- Two of these hold up a glass laser tube, 80 across, 1600 long and 4.2 kg, whose axis lies 155 above a steel deck.
- Each carries a saddle, 15 thick along the tube, with two M5 threads 40 apart across the tube, 87 above the deck. The screws come from the bracket's side.
- The deck has two M5 nuts, also 40 apart across the tube, 29.5 along it from the saddle's middle.
- The fitter must be able to shift each end of the tube at least 5 mm up or down and 3 mm to either side, to line up the beam, and then lock it.
- Transport: 3 g along the tube, so 62 N at the axis for each bracket.
- Indoors, near water hoses. 600 a year.

Alignment is the real task, and an angle with slots in both legs gives it without extra parts. The upright has two vertical slots of 5.5 x 21.5 for the saddle, which moves 8 mm up or down. The foot's slots, 13.5 long across the tube, let the whole bracket shift 4 mm either way. Once tightened, the screws hold by friction.

I fold it from 4 mm S235, 70 wide, laser-cut with its slots. The shock along the tube bends the upright over 151 mm: 9.4 Nm on a section modulus of 187 mm³, or 50 MPa at the bend. Across the tube the leg stands on edge and is far stiffer.

The upright ends 20 mm above the slots' middle, 8 mm below the glass; lowering the tube by the 5 mm asked leaves 3. The foot points away from the saddle, so the saddle doesn't cover its screws. Zinc plating guards it against drips.

The model, in CadQuery:

```python
"""Tube bracket. Under the tube's axis; the saddle slides up and down its slots."""

import cadquery as cq

DECK = 750
BRACKET_T = 4
LASER_Z = 905
SADDLE_T = 15
SADDLE_DROP = 80
SADDLE_HOLES = 40
CLEAR = {3: 3.4, 4: 4.5, 5: 5.5, 6: 6.6, 8: 9}
SIDES = (1, -1)


def tube_bracket_holes():
    return [(SADDLE_T / 2 + 22, s * SADDLE_HOLES / 2) for s in SIDES]


SADDLE_SCREW_Z = 12 - SADDLE_DROP

face, high = SADDLE_T / 2, LASER_Z - DECK + SADDLE_SCREW_Z

# Folded sheet, bent to an inside radius of its own thickness
part = (
    cq.Workplane("XZ", origin=(0, 35, 0))
    .moveTo(face, high + 20)
    .lineTo(face, 2 * BRACKET_T)
    .tangentArcPoint((face + 2 * BRACKET_T, 0), relative=False)
    .lineTo(face + 36, 0)
    .lineTo(face + 36, BRACKET_T)
    .lineTo(face + 2 * BRACKET_T, BRACKET_T)
    .tangentArcPoint((face + BRACKET_T, 2 * BRACKET_T), relative=False)
    .lineTo(face + BRACKET_T, high + 20)
    .close()
    .extrude(70)
)

# Upright slots for the saddle
saddle_slots = (
    cq.Workplane("YZ", origin=(face, 0, 0))
    .pushPoints([(s * SADDLE_HOLES / 2, high) for s in SIDES])
    .slot2D(21.5, CLEAR[5], 90)
    .extrude(BRACKET_T)
)

# Slots in the foot
foot_slots = (
    cq.Workplane("XY")
    .pushPoints(tube_bracket_holes())
    .slot2D(13.5, CLEAR[5], 90)
    .extrude(BRACKET_T)
)

result = part.cut(saddle_slots).cut(foot_slots)
```
